A plug-in optical transceiver, built 500,000 times a year for 0 to 70 °C, has a trough-shaped housing that needs closing from below; sizes are in mm, x from the stop face, z up from the module's underside. The trough is 12.0 wide (11.0 ahead of x 8.2) between walls 13.35 across, runs to x 47.5 and has bosses for M1.6 x 4 screws (head 3.2 wide, 1.3 high) at x 17.1 and 33.4, with faces at z 2.3; a 0.2 spring clip (x 5.2 to 8.3), then a 0.1 jacket (x 5.1 to 41.0), wrap the outside and must not slide forward. Six fingers of the clip (the program's collar) reach forward beneath the housing to x 1.2, between y 1.0 and 5.65 each side, and need hollows 0.1 deep to sink into when the host's cage presses them. Inside, it must hold down a board's bare corners (x 18.85 to 20.35 and 35.3 to 36.8, y 5.15 to 5.75 each side, underside at z 5.3) and carry 4 x 4 x 1.5 thermal pads to a 0.6 W chip (x 26.4, face at z 4.4) and two 0.1 W cans (x 11.3, 3.125 either side, lowest at z 1.8).

It must conduct heat, shield, and reach many heights from one plate. A zinc die casting with a single straight pull does that cheaply at this volume; it is nickel plated.

- The flange laps over the housing walls, and two 0.6 ribs enter between them, so the seam has a step instead of a straight gap.
- Nests 4.3 square hold the pads. The chip's nest stands on a pedestal with its floor at z 3.2, which squeezes the pad from 1.5 to 1.2. Those for the cans are at z 0.7 and squeeze about a quarter.
- The screw seats leave 0.7 under the heads and sink them 0.2 below the skin, clear of the jacket.
- Four posts stop 0.1 short of the board. A pip on each is 0.05 too tall and crushes as the screws close, so the board is held even when the castings vary by a few hundredths.
- A small lug ends at x 5.05 and stops clip and jacket.

The part in FreeCAD (millimetres):

```python
"""Cover. Closes the trough under the jacket and runs on beneath the board's card edge. z = 0 lies 1.4 below the module's underside."""

import math

import FreeCAD as App
import Part
from FreeCAD import Vector

WIDTH, HEIGHT, LENGTH = 13.55, 8.55, 47.5
LOW = 1.4
TOP = LOW + HEIGHT
OPEN_X, OPEN_W = 36.8, 11.9
TAIL_X = 41.1
TAPER_X = 41.5
TAPER = 1.1
PLAY = 0.1
EDGE_R = 0.15
ROOT_R = 0.3
PORT = 4.69
PORT_Y = 3.125
PORTS = -PORT_Y, PORT_Y
JACKET_T = 0.1
JACKET_X = (5.1, 41.0)
SHELL_W = WIDTH - 2 * JACKET_T
SHELL_Z = LOW + JACKET_T, TOP - JACKET_T
COLLAR_T = 0.2
COLLAR_X = (5.2, 8.3)
NECK_X = COLLAR_X[1] + PLAY
NECK_Z = SHELL_Z[0] + COLLAR_T, SHELL_Z[1] - COLLAR_T
SLIT_X = 6.2  # the slits run on under the jacket
LOW_FINGERS = (2.0, 1.2, 0.5, SLIT_X, [(1.0, 2.4), (2.65, 4.0), (4.25, 5.65)])  # x of crest and tip, rise, x of the slits' ends, and each finger's edges from the middle
LOW_POCKET_H = 0.1
POCKET_X = 5.8  # the fingers bend over the pockets' ends, short of the slits' roots
WALL = 0.7
FLOOR_Z = SHELL_Z[0] + WALL
BED_X = 13.8
BED_Z = 2.4
ROOM_X, BULKHEAD_X, LAP_X, RIM = 0.3, 36.0, (NECK_X + 1, TAIL_X), 0.6
SCREWS = [(17.1, 0), (33.4, 0)]
HEAD_Z = 3.0
CLEAR_D = 1.9
COUNTERBORE_D = 3.6
BOSS_Z = 3.7
BOARD_T = 1.0
BOARD_Z = TOP - 2.25
BOARD_X = (18.85, 36.9)
BOARD_W = 11.5
LEDGES, LEDGE_Y, CRUSH = [(BOARD_X[0], BOARD_X[0] + 1.5), (OPEN_X - 1.5, OPEN_X)], 5.15, 0.05  # the castings pinch its four corners
CHIP_X, CHIP_W, CHIP_H = 26.4, 4.0, 0.9
CHIP_Z = BOARD_Z - BOARD_T - CHIP_H
PAD_T = 1.5
PAD_Z = CHIP_Z - 0.8 * PAD_T  # the cover squeezes the chip's pad by a fifth, and those under the cans by a quarter
PADS = [(CHIP_X, 0, PAD_Z), *[(11.3, y, 2.1) for y in PORTS]]


def window(x, y, z, radius=0):
    """A rectangle between the limits x and y at height z, with rounded corners if a radius is given."""
    if not radius:
        corners = [(x[0], y[0]), (x[1], y[0]), (x[1], y[1]), (x[0], y[1]), (x[0], y[0])]
        return Part.makePolygon([Vector(a, b, z) for a, b in corners])
    (x0, x1), (y0, y1) = widened(x, -radius), widened(y, -radius)
    centres = [(x1, y1), (x0, y1), (x0, y0), (x1, y0)]
    arcs = [
        Part.makeCircle(radius, Vector(a, b, z), Vector(0, 0, 1), 90 * i, 90 * (i + 1))
        for i, (a, b) in enumerate(centres)
    ]
    edges = []
    for arc, following in zip(arcs, arcs[1:] + arcs[:1]):
        start = arc.valueAt(arc.LastParameter)
        end = following.valueAt(following.FirstParameter)
        edges += [arc, Part.makeLine(start, end)]
    return Part.Wire(edges)


def block(x, y, z):
    """A box between the limits x, y and z."""
    return Part.makeBox(x[1] - x[0], y[1] - y[0], z[1] - z[0], Vector(x[0], y[0], z[0]))


def drafted(x, y, z, taper, radius=0):
    """A block from the floor up to z, between the limits x and y at its top and wider at its foot."""
    height = z - FLOOR_Z
    spread = height * math.tan(math.radians(taper))
    foot = window(widened(x, spread), widened(y, spread), FLOOR_Z, radius + spread if radius else 0)
    top = window(x, y, z, radius)
    return Part.makeLoft([foot, top], True)


def centred(width, at=0):
    return at - width / 2, at + width / 2


def widened(span, by):
    return span[0] - by, span[1] + by


def paired(span):
    """A span of y and its mirror image."""
    return [span, (-span[1], -span[0])]


def symmetric(points):
    """A plan outline from its half on +y."""
    outline = [(x, -y) for x, y in points] + points[::-1]
    return Part.makePolygon([Vector(x, y, 0) for x, y in outline + outline[:1]])


skin, half, neck = SHELL_Z[0], OPEN_W / 2, PORT_Y + PORT / 2
profile = [
    (0, NECK_Z[0]), (NECK_X, NECK_Z[0]), (NECK_X, skin), (TAIL_X, skin), (TAIL_X, LOW), (TAPER_X, LOW), (LENGTH, LOW + TAPER),
    (LENGTH, LOW + TAPER + WALL), (TAPER_X, FLOOR_Z), (BED_X + 0.3, FLOOR_Z), (BED_X, BED_Z), (0, BED_Z),
]
side = Part.makePolygon([Vector(x, -half, z) for x, z in profile + profile[:1]])
cover = Part.Face(side).extrude(Vector(0, 2 * half, 0))
plan = symmetric([(ROOM_X + PLAY, neck), (LAP_X[0] - half + neck + PLAY, neck), (LAP_X[0] + PLAY, half), (LENGTH, half)])
cover = cover.common(Part.Face(plan).extrude(Vector(0, 0, TOP)))

# Hollows in the neck, into which the collar's fingers sink
for y in paired(widened((LOW_FINGERS[-1][0][0], LOW_FINGERS[-1][-1][1]), PLAY)):
    cover = cover.cut(block((ROOM_X, POCKET_X), y, (0, NECK_Z[0] + LOW_POCKET_H)))

# Stepped rim: a flange seats on the body's walls, and two ribs enter between them
flange = block(widened(LAP_X, -PLAY), centred(SHELL_W), (skin, FLOOR_Z))
lower = [e for e in flange.Edges if e.BoundBox.XLength > 1 and e.CenterOfMass.z < (skin + FLOOR_Z) / 2]
cover = cover.fuse(flange.makeFillet(EDGE_R, lower))
for y in paired((half - RIM, half)):
    cover = cover.fuse(block((LAP_X[0] + PLAY, OPEN_X), y, (FLOOR_Z, FLOOR_Z + RIM)))
cover = cover.removeSplitter()

# Pedestal for the chip, nests for the thermal pads, and screw seats
cover = cover.fuse(drafted(centred(CHIP_W + 1.6, CHIP_X), centred(CHIP_W + 1.6), PAD_Z + 0.4, 2, 1.1))
for x, y, z in PADS:
    nest = window(centred(CHIP_W + 0.3, x), centred(CHIP_W + 0.3, y), z, 0.5)
    cover = cover.cut(Part.Face(nest).extrude(Vector(0, 0, PAD_T)))
boss_r, boss_h = COUNTERBORE_D / 2 + WALL, BOSS_Z - FLOOR_Z
for x, y in SCREWS:
    cover = cover.fuse(Part.makeCone(boss_r, boss_r - boss_h * math.tan(math.radians(2)), boss_h, Vector(x, y, FLOOR_Z)))
cover = cover.removeSplitter()
roots = App.BoundBox(BED_X + 0.5, -3.5, FLOOR_Z - 0.05, BULKHEAD_X + 0.2, 3.5, FLOOR_Z + 0.05)
cover = cover.makeFillet(ROOT_R, [e for e in cover.Edges if roots.isInside(e.BoundBox)])
cover = cover.fuse(drafted((SCREWS[1][0], BULKHEAD_X), centred(COUNTERBORE_D), BOSS_Z, 2))  # a web ties the rear seat to the bulkhead
cover = cover.removeSplitter()
for x, y in SCREWS:
    cover = cover.cut(Part.makeCylinder(CLEAR_D / 2, BOSS_Z, Vector(x, y, skin)))
    cover = cover.cut(Part.makeCylinder(COUNTERBORE_D / 2, HEAD_Z - skin, Vector(x, y, skin)))

# Four posts, tied by a cross rib and the bulkhead; the screws crush their pips on the board's bare corners
face, posts = BOARD_Z - BOARD_T, [(x, y) for x in LEDGES for y in paired((LEDGE_Y, BOARD_W / 2))]
cover = cover.fuse(drafted((BULKHEAD_X, OPEN_X), centred(BOARD_W - RIM), face - 2 * PLAY, 1.5))
cover = cover.fuse(drafted(centred(WALL, sum(LEDGES[0]) / 2), centred(BOARD_W - RIM), BOSS_Z, 2))
cover = cover.removeSplitter()
for x, y in posts:
    cover = cover.fuse(drafted(x, y, face - PLAY, 1.5, 0.25))
for x, y in posts:
    cover = cover.fuse(Part.makeCone(0.28, 0.2, PLAY + CRUSH, Vector(sum(x) / 2, sum(y) / 2, face - PLAY)))

# The lug stops the collar and the jacket
cover = cover.fuse(block((JACKET_X[0] - 1.5, JACKET_X[0] - PLAY / 2), centred(1.4), (LOW, FLOOR_Z)))

result = cover.removeSplitter()
Part.show(result)
```
